Most of the electrical units in a welder's cabinet, 38 kg together, hang on this part in front of the steel rear wall. Positions count from the cabinet's lower near corner, along and up, in mm. The 22 kg inverter at 740, 470 has four M6 holes at ±130 and ±220. The others have two M4 holes one above the other, with this spacing: main breaker 830, 865 (179); contactor 680, 865 (184); breakers 540 and 594, 865 (104); five drives from 125 every 85, 865 (184); controller 165, 640 (104); supply 282, 640 (139); relay 347, 640 (114); terminals 290, 360 (64). A circuit board at 480, 640 has six holes at 0 and ±95, ±35. The cabinet is 970 long and, at the front, 1,030 high. Units are replaced from the front. Make 12 a year.

Every unit must come off from the front, so its threads have to be fixed in the sheet. Press-in nuts do that, and they need free space behind.

The part is therefore a shallow channel of 2 mm DC01, laser-cut and bent along both upright edges. The edges stand on the cabinet's rear wall and are welded to it, which holds the mounting face 24 mm clear. The M6 nuts need only 4 mm of that. The bends also stiffen the sheet against the inverter's weight.

The face is 852 mm wide and 760 mm high, enough for the highest and lowest fixings.

The laser cuts 26 holes of 5.4 mm for M4 nuts, four of 8.7 mm for the inverter's M6 nuts, and six of 4.2 mm for the board's standoffs.

CAD program (build123d, mm):

```python
"""Chassis."""

from build123d import *

def grid(us, vs):
    return [(u, v) for u in us for v in vs]


def both(offset, middle=0):
    return (middle - offset, middle + offset)


def shifted(points, du, dv):
    return [(u + du, v + dv) for u, v in points]


CLINCH = {4: (5.4, 7.9, 2), 5: (6.4, 8.7, 2), 6: (8.7, 11, 4)}  # hole, body, height
SHEET = 2
BEND_R = 2
CABINET_W = 254
CHASSIS_X, CHASSIS_Z = 226, (230, 990)
CHASSIS_PATH = [(CABINET_W - SHEET, 60), (CHASSIS_X + 1, 60), (CHASSIS_X + 1, 910), (CABINET_W - SHEET, 910)]
ELECTRICS = {  # width, height, depth; places on the chassis
    "Weld inverter": ((300, 420, 190), [(740, 470)]),
    "Main breaker": ((105, 165, 90), [(830, 865)]),
    "Contactor": ((120, 170, 140), [(680, 865)]),
    "Drive breaker": ((54, 90, 75), [(540, 865)]),
    "Control breaker": ((36, 90, 75), [(594, 865)]),
    "Servo drive": ((70, 170, 170), [(125 + 85 * k, 865) for k in range(5)]),
    "Motion PLC": ((150, 90, 85), [(165, 640)]),
    "Power supply": ((60, 125, 115), [(282, 640)]),
    "Safety relay": ((45, 100, 115), [(347, 640)]),
    "Terminal strip": ((400, 50, 50), [(290, 360)]),
}
INVERTER_BOLTS, LIGHT_UNITS = grid(both(130), both(220)), list(ELECTRICS)[1:]
PCB_AT = (480, 640)
PCB_HOLES = grid((-95, 0, 95), both(35))
EAR = 14


def on(side, level, points=((0, 0),)):
    """Places on the face that looks toward side, with z pointing out of it."""
    turn = {"+Z": (0, 0, 0), "-Z": (180, 0, 0), "-Y": (90, 0, 0), "+Y": (-90, 0, 0), "+X": (0, 90, 0), "-X": (0, -90, 0)}[side]
    k = "XYZ".index(side[1])
    return [Location((*p[:k], level, *p[k:]), turn) for p in points]


def ears(size, at=(0, 0)):
    return grid((at[0],), both((size[1] + EAR) / 2, at[1]))


def drill(spots, d, depth):
    with Locations(*spots):
        Cylinder(d / 2, depth, align=(Align.CENTER, Align.CENTER, Align.MAX), mode=Mode.SUBTRACT)


def folded(path, plane):
    """The section of a bent sheet, from its middle line."""
    with BuildSketch(plane) as sketch:
        with BuildLine():
            FilletPolyline(*path, radius=BEND_R + SHEET / 2)
        trace(line_width=SHEET)
    return sketch.sketch


with BuildPart() as chassis:
    extrude(folded(CHASSIS_PATH, Plane.XY.offset(CHASSIS_Z[0])), CHASSIS_Z[1] - CHASSIS_Z[0], dir=(0, 0, 1))
    drill(on("-X", CHASSIS_X, [p for size, places in map(ELECTRICS.get, LIGHT_UNITS) for at in places for p in ears(size, at)]), CLINCH[4][0], SHEET)
    drill(on("-X", CHASSIS_X, shifted(INVERTER_BOLTS, *ELECTRICS["Weld inverter"][1][0])), CLINCH[6][0], SHEET)
    drill(on("-X", CHASSIS_X, shifted(PCB_HOLES, *PCB_AT)), 4.2, SHEET)

result = chassis.part
```
